Please design the wheel that carries and guides the rubber belt of a small tracked robot. Each robot has ten, so 300 a year.

It turns on two sealed 608 bearings (8 × 22 × 7). A spacer holds their inner rings 10 mm apart, evenly about the belt's middle. The axle is an M8 bolt whose 13 mm head bears on the outboard bearing. Inboard, a 12 mm sleeve bears on the other, and a 20 mm collar begins 18 mm from the belt's middle.

The belt is 40 mm wide and 3 mm thick with 3 mm ribs outside. Lugs 8 mm wide and 5 mm high run along the middle of its inner face. Eight of the axles sit 28 mm above the ground; the other two, under the belt's upper run, sit at 56 mm.

Take 120 N as the load, the whole robot on one wheel, at about 160 rpm in mud and crop spray.

The lower axles' height less belt and ribs gives the diameter: 2 × (28 − 3 − 3) = 44 mm. I turn the wheel from acetal rod, which neither rusts nor needs a coating in mud and spray. All its features are round, so a lathe makes it complete, one bearing seat from each end.

A groove 10 mm wide and 6 mm deep lets the lugs through with 1 mm free at each side and below, so the belt rests on the two treads and the groove's walls keep it on. The wheel is 32 mm wide, which leaves 2 mm to the collar inboard.

The bearing seats are 21.92 mm, a press of 0.08 mm. Between them stands a web with an 18 mm bore. Its faces are 10 mm apart, like the spacer, so both bearings seat squarely. Under the groove the web is still 7 mm thick. Outside the bearings the bore opens to 23 mm, so that they start easily. The outer rims have a 1 mm chamfer.

CAD program (CadQuery, mm):

```python
"""Wheel."""

import cadquery as cq

lead_in = 0.5
wheel_bearing = (8, 22, 7)  # 608
wheel_d, wheel_w, groove_d, groove_w = 44, 32, 32, 10
bearing_gap = 10

wheel_web_d, wheel_mouth_d, wheel_seat_d = 18, 23, wheel_bearing[1] - 0.08

seat = bearing_gap / 2 + wheel_bearing[2]

groove = (
    cq.Workplane("XY")
    .workplane(offset=-groove_w / 2)
    .circle(wheel_d / 2)
    .circle(groove_d / 2)
    .extrude(groove_w)
)

pocket = (
    cq.Workplane("XZ")
    .polyline(
        [
            (0, bearing_gap / 2),
            (wheel_seat_d / 2, bearing_gap / 2),
            (wheel_seat_d / 2, seat),
            (wheel_seat_d / 2 + lead_in, seat + lead_in),
            (wheel_mouth_d / 2, seat + lead_in),
            (wheel_mouth_d / 2, wheel_w / 2),
            (0, wheel_w / 2),
        ]
    )
    .close()
    .revolve(360, (0, 0), (0, 1))
)

wheel = (
    cq.Workplane("XY")
    .cylinder(wheel_w, wheel_d / 2)
    .edges("%CIRCLE")
    .chamfer(2 * lead_in)
    .cut(groove)
    .faces(">Z")
    .workplane()
    .hole(wheel_web_d)
    .cut(pocket)
    .cut(pocket.mirror("XY"))
)

result = wheel
```
